A connector box is screwed to the flat top of a motor, over an opening that leads to the winding. The joint must keep out dust and splashed water and oil (IP64).

Datum: middle of the box's front edge; x across, y rearward.
- The box's foot is 90 mm wide and 50 mm long.
- Its hollow spans x ±31.5 and y 6 to 47 mm, and must stay open for plugs and leads.
- Screws stand at x ±39.5, y 5 and 45 mm. Round each is a metal washer, 7 mm across and 1.0 mm thick, which sets the gap between box and motor.
- The surface is at about 75 °C in normal duty and about 110 °C in steady full-speed running.

The box comes off for repairs. 3,000 a year.

The washers fix the gap at 1.0 mm, so the squeeze comes from the sheet alone. At 1.2 mm free thickness it is pressed by 17%, however hard the screws are pulled. The sheet's own thickness still counts: common sheet may be 0.2 mm thinner, and would not be pressed at all. It is therefore bought to 1.2 ± 0.1 mm, which gives 9 to 23%.

The outline is 90.6 × 50.6 mm, 0.3 mm past the foot all round, which shows at a glance that it lies straight. The opening is 63 × 41 mm and matches the hollow. The narrowest band round the opening, along the rear, is still 3.3 mm wide, and the foot presses 3.0 mm of it. Four 7.2 mm holes clear the washers, and 4.4 mm of rubber lies between each hole and the opening, so the screws stay outside the seal.

The sheet is hydrogenated nitrile (HNBR), which resists oil and bears 150 °C, and so stands steady running at 110 °C. Ordinary nitrile costs less and is good for the normal 75 °C, but lasts only to about 100 °C. Above that it hardens and takes a set, and as the washers hold the gap, the joint could leak long before a repair brings a new gasket. At about 50 Shore A the HNBR is soft enough for the screws to bring the box down on its washers, and it is cheap to cut from sheet on a steel-rule die. A new one still goes in whenever the box comes off.

The model, in build123d:

```python
"""Box gasket, cut from HNBR sheet of 50 Shore A, lying on z = 0. The origin is the middle of the box's front edge, and rearward is -Y: the brief's y is counted the other way."""

from build123d import *

LOCK_WASHER = (4.3, 7, 0.5)
GASKET_T, GASKET_FREE = 1, 1.2  # as screwed down, and as cut
BOX_SPACER = (*LOCK_WASHER[:2], GASKET_T)  # stops each foot at the gasket's thickness, and earths it through the paint
BOX_L = 50
BOX_W = 69
BOX_WALL = 3
BOX_FRONT_T = 6
FOOT_W = 90
FOOT_PITCH_X = 79
FOOT_PITCH_Z = 40


def square(pitch, centre=(0, 0)):
    return [(centre[0] + i * pitch / 2, centre[1] + j * pitch / 2) for i, j in ((1, 1), (-1, 1), (-1, -1), (1, -1))]


FEET = [(i * FOOT_PITCH_X / 2, (BOX_L + j * FOOT_PITCH_Z) / 2) for i, j in square(2)]  # x, and the distance rearward from the box's front

with BuildPart() as gasket:
    with BuildSketch():
        with Locations((0, -BOX_L / 2)):
            RectangleRounded(FOOT_W + 0.6, BOX_L + 0.6, 0.5)
        with Locations((0, -(BOX_L + BOX_FRONT_T - BOX_WALL) / 2)):
            RectangleRounded(BOX_W - 2 * BOX_WALL, BOX_L - BOX_FRONT_T - BOX_WALL, 1.2, mode=Mode.SUBTRACT)
        with Locations(*[(x, -z) for x, z in FEET]):
            Circle(BOX_SPACER[1] / 2 + 0.1, mode=Mode.SUBTRACT)
    extrude(amount=GASKET_FREE)

result = gasket.part
```
